In a motor's start switch, a spinning plastic sleeve holds a flat bronze spring up until the motor is near full speed. This part is the rubbing contact between them.

- The spring is 0.5 mm thick, with a 3.1 mm hole. It is live at up to 230 V.
- With the switch shut, the sleeve's flat face is 2.5 mm below the spring and presses upward with about 12 N.
- The sleeve rubs during each start, for under a second, up to about 2,700 rpm. Then it drops away. It comes back up as the motor runs down, and rubs again until the motor stops.
- The part must stay fixed in the spring without a separate fastener.
- No lubricant may be used near the contacts.
- One is needed per motor, 3,000 a year.

The stud has to slide dry on plastic, insulate and hold itself in thin sheet. PA6 does all three: it slides without grease, does not conduct, and is soft enough to be upset like a rivet.

The head is 5 mm across and 2.5 mm high, which fills the distance between spring and sleeve when the switch is shut. Its width gives about 20 mm² of rubbing face, so 12 N is only 0.61 N/mm².

Above the head, a 3.1 mm neck fills the hole through the 0.5 mm spring. The tail is then upset to a 4.2 mm collar, 0.6 mm thick, which traps the sheet between collar and head.

At 3,000 a year, turning from bar needs no mould for so small a piece. The model shows the stud as set. The turned piece has a plain tail instead, 3 mm across and 1.7 mm long, which passes the hole and holds enough plastic for neck and collar.

The model, in FreeCAD:

```python
"""Wear stud, as set in the flat spring (the leaf), whose underside is z = 0. Its head rides on the sleeve below; its tail is upset over the spring."""

import FreeCAD as App
import Part
from FreeCAD import Vector

LEAF_T = 0.5
BUTTON_D = 3
BUTTON_HEAD = 5
BUTTON_H = 2.5


def stepped(*steps, z=0):
    """Cylinders (diameter, length), one on the other from z upward."""
    cylinders = []
    for d, length in steps:
        cylinders.append(Part.makeCylinder(d / 2, length, Vector(0, 0, z)))
        z += length
    return cylinders[0].multiFuse(cylinders[1:]).removeSplitter()


result = stepped((BUTTON_HEAD, BUTTON_H), (BUTTON_D + 0.1, LEAF_T), (BUTTON_D + 1.2, 0.6), z=-BUTTON_H)
Part.show(result)
```
